First gear on a small toy motor that drives one wheel of a balancing robot.
- Datum: the motor's mounting face.
- Shaft: 2 mm, ends at 6 mm. From 2 mm on it has a flat, 0.5 mm from the axis.
- Mate: acetal gear with 44 teeth, module 0.5, 20°, profile shift -0.3, at 14 mm centres. Its teeth lie from 2.1 to 4.9 mm.
- Required ratio 3.67:1.
- Motor screws: their heads leave a circle of 8.4 mm free round the shaft.
- A fixed peg on the shaft's line, 2.4 mm across, ends at 6.5 mm.
- Load: 8 mN·m at stall, up to 12,500 rpm, with constant reversals.
- Greased, closed case. It must run quietly.
- 40,000 a year.

44 / 3.67 gives 12 teeth. At 20° so few teeth are undercut unless the profile is shifted by (17 - 12) / 17 = 0.29, so the shift is +0.3. This also matches the mate's -0.3 and keeps the centres at 14 mm.

At stall the teeth carry 8 / 3 = 2.7 N. Over 2.8 mm of width, with a form factor of about 0.3, that is 6 MPa. Nylon takes it easily, and runs quietly against acetal.

The teeth are 3 mm wide, 0.1 more than the mate at each end. A 4.4 mm hub carries the bore on to a length of 4.2 mm, so that the flat drives over more of the shaft. The bore is 0.04 mm under the shaft's size for a press fit and has a lead-in. If the press ever creeps, the peg stops the pinion after 0.3 mm.

It is moulded with a pin gate beside the bore.

The part in OpenSCAD (millimetres):

```openscad
// Motor pinion. Pressed on the motor's flatted shaft. z = 0 is its toothed end, 2 mm from the motor's mounting face.

$fn = 96;

LEAD_IN = 0.3;
MODULE = 0.5;
SHIFT = 0.3;
BACKLASH = 0.05;
PINION_Z = 12;
MOTOR_SHAFT = 2;
SHAFT_FLAT = 0.5;
MOTOR_PINION_FACE = 3;
MOTOR_PINION_L = 4.2;
eps = 0.01;

function polar(r, angle) = r * [cos(angle), sin(angle)];

function turn(p, angle) = [p.x * cos(angle) - p.y * sin(angle), p.x * sin(angle) + p.y * cos(angle)];

// The centre of the circle through three points.
function centre(a, b, c) =
    let (p = b - a, q = c - a)
    a + [q.y * (p * p) - p.y * (q * q), p.x * (q * q) - q.x * (p * p)] / (2 * cross(p, q));

// Points along the arc from a through b to c.
function arc(a, b, c, steps = 12) =
    let (m = centre(a, b, c), r = norm(a - m),
         from = atan2(a.y - m.y, a.x - m.x), to = atan2(c.y - m.y, c.x - m.x))
    [for (i = [0:steps]) m + polar(r, from + (to - from) * i / steps)];

// The involute function, in degrees.
function involute(a) = tan(a) * 180 / PI - a;

// A round section with one flat toward +x, given from the axis.
module keyed(d, flat) {
    intersection() {
        circle(d = d);
        translate([-d, -d]) square([d + flat, 2 * d]);
    }
}

// An involute gear of 20 degrees with a tooth on +x; each flank is an arc through three of its points.
module spur(module_size, teeth, shift = 0, backlash = BACKLASH) {
    pitch = module_size * teeth / 2;
    angle = 20;
    base = pitch * cos(angle);
    tip = pitch + module_size * (1 + shift);
    root = pitch - module_size * (1.25 - shift);
    thick = module_size * (PI / 2 + 2 * shift * tan(angle)) - backlash;
    function half(r) = thick / (2 * pitch) * 180 / PI + involute(angle) - involute(acos(min(base / r, 1)));
    low = max(base, root);
    mid = (low + tip) / 2;
    step = 360 / teeth;

    flank = concat(
        root < low ? [polar(root, half(low))] : [],
        arc(polar(low, half(low)), polar(mid, half(mid)), polar(tip, half(tip)))
    );
    tooth = concat(
        [for (p = flank) [p.x, -p.y]],
        [for (i = [len(flank) - 1:-1:0]) flank[i]]
    );
    polygon([for (k = [0:teeth - 1], p = tooth) turn(p, k * step)]);
}

difference() {
    union() {
        linear_extrude(MOTOR_PINION_FACE) spur(MODULE, PINION_Z, SHIFT);
        translate([0, 0, MOTOR_PINION_FACE / 2])
            cylinder(d = 4.4, h = MOTOR_PINION_L - MOTOR_PINION_FACE / 2);
    }
    translate([0, 0, -eps])
        linear_extrude(MOTOR_PINION_L + 2 * eps) keyed(MOTOR_SHAFT - 0.04, SHAFT_FLAT - 0.02);
    translate([0, 0, -eps])
        cylinder(r1 = MOTOR_SHAFT / 2 + LEAD_IN + eps, r2 = 0, h = MOTOR_SHAFT / 2 + LEAD_IN + eps);
}
```
